A sewing head's drive pulley needs a guard at the right-hand end of the bed. Taking the shaft's axis and the bed's flat end face as datum, the pulley is 72 mm across and reaches from 1 to 53.7 mm out, with its V-groove between 9 and 19 mm. The belt's two runs go straight down, 36 mm before and behind the axis. The end face stops 72 mm below the axis; the oil pan under it stands 1 mm further out, and the bench is 102 mm below the axis. The outer part of the pulley serves as a handwheel and must stay within reach. Three M5 tapped holes are in the end face: 61 mm in front and 56 below the axis, 46 behind and 56 below, and 50 in front and 36 above. Fingers must be kept from the groove, and the guard will be knocked and leaned on in a workshop full of lint. We need 300 a year.

The guard has to cover the groove yet leave the handwheel free, so I make it a hood 33 mm deep with a round window. The window is 76 mm across, 2 mm clear of the pulley all round, and about 21 mm of pulley stands out for the hand.

At 300 a year a sand casting in aluminium A356 is cheap to tool and stiff enough to lean on. The outside has 2 degrees of draft, and the joint face carries 2 mm of stock for milling. The pocket is open towards the bed and below, where the belt leaves. The opening starts 47 mm in front of the axis and ends 40 mm behind it, which leaves the rear run 4 mm. An edge at 38 mm would leave it only 2 mm: a belt can sway by that much, and a sand casting can be 1 mm out. At 40 mm there is still 1 mm of wall beside the rear screw's counterbore.

To keep fingers from the groove, the hood's walls go down to 6 or 7 mm above the bench. If they ended 71 mm below the axis, just above the foot of the bed's end face, a hand would fit through the 31 mm above the bench, and the pulley's rim is only 35 mm further up. Below the bed's end face the walls start 3 mm out from it, which clears the oil pan by 2 mm.

The pocket's outline steps in round the three screws, to leave metal about each; at the upper one the wall between counterbore and pocket is under 1 mm, which I accept. Their heads sit in 10 mm counterbores 11 mm deep, below the surface. A small block stands on the front, beside the lower screw.

The part in CadQuery (millimetres):

```python
"""Belt guard.

x points out of the bed, y to the rear and z up. The bed's end face lies at x = 342, the shaft's axis at y = 8, z = 102.
"""

import cadquery as cq

CLEAR = {2: 2.4, 3: 3.4, 4: 4.5, 5: 5.5, 6: 6.6, 8: 9}
STOCK = 2  # on machined faces of castings
SUMP = 30
FOOT = 6  # the walls' lower edge; the bench lies at z = 0
PAN_ROOM = 3  # the oil pan stands out 1 under the bed's end face
END_X = 342
GUARD_X = 375
FRONT = -63
BACK = 62
GUARD_SCREWS = [(-53, 46), (54, 46), (-42, 138)]
MAIN = (8, 102)


def on_x(x):
    """A workplane across X, drawn on in (y, z)."""
    return cq.Workplane("YZ", origin=(x, 0, 0))


def guard_casting():
    face = END_X - STOCK
    casting = (
        on_x(face)
        .moveTo(FRONT, FOOT)
        .lineTo(BACK + 2, FOOT)
        .lineTo(BACK + 2, 170 - 56)
        .tangentArcPoint((BACK + 2 - 56, 170), relative=False)
        .lineTo(FRONT + 64, 170)
        .tangentArcPoint((FRONT, 170 - 64), relative=False)
        .close()
        .extrude(GUARD_X - face, taper=2)
        .faces(">X")
        .edges("not <Z")
        .fillet(3)
    )
    lug = (
        on_x(face)
        .center(FRONT - 3.5, SUMP + 10.25)
        .placeSketch(cq.Sketch().rect(15, 17.5).vertices().fillet(2))
        .extrude(GUARD_X + 3 - face, taper=2)
    )
    return casting.union(lug)


def guard_core():  # room for the pulley, open below for the belt
    def corners(y0, y1, z0, z1):
        return cq.selectors.BoxSelector((END_X - 20, y0, z0), (GUARD_X, y1, z1))

    hollow = (
        on_x(END_X - 14)
        .polyline([(-39, -13), (48, -13), (48, 59), (BACK - 5, 65), (BACK - 5, 163), (-22, 163), (-45, 120), (-45, 65), (-39, 59)])
        .close()
        .extrude(GUARD_X - 6 - (END_X - 14))
    )
    hollow = hollow.edges("|X").edges(corners(-50, 60, 55, 70)).fillet(4)
    hollow = hollow.edges("|X").edges(corners(-50, -20, 115, 165)).fillet(20)
    hollow = hollow.edges("|X").edges(corners(50, 60, 160, 165)).fillet(50)
    hollow = hollow.faces(">X").edges().fillet(3)
    return hollow.union(on_x(GUARD_X - 7).center(*MAIN).circle(38).extrude(19))


guard = (
    guard_casting()
    .cut(guard_core())
    .cut(on_x(END_X - 14).center(0, SUMP + 1 - 25).rect(200, 50).extrude(14 + PAN_ROOM))  # clears the oil pan
    .intersect(on_x(END_X).center(0, 100).rect(200, 200).extrude(400 - END_X))
)

result = guard.copyWorkplane(on_x(GUARD_X)).pushPoints(GUARD_SCREWS).cboreHole(CLEAR[5], 10, 11)
```
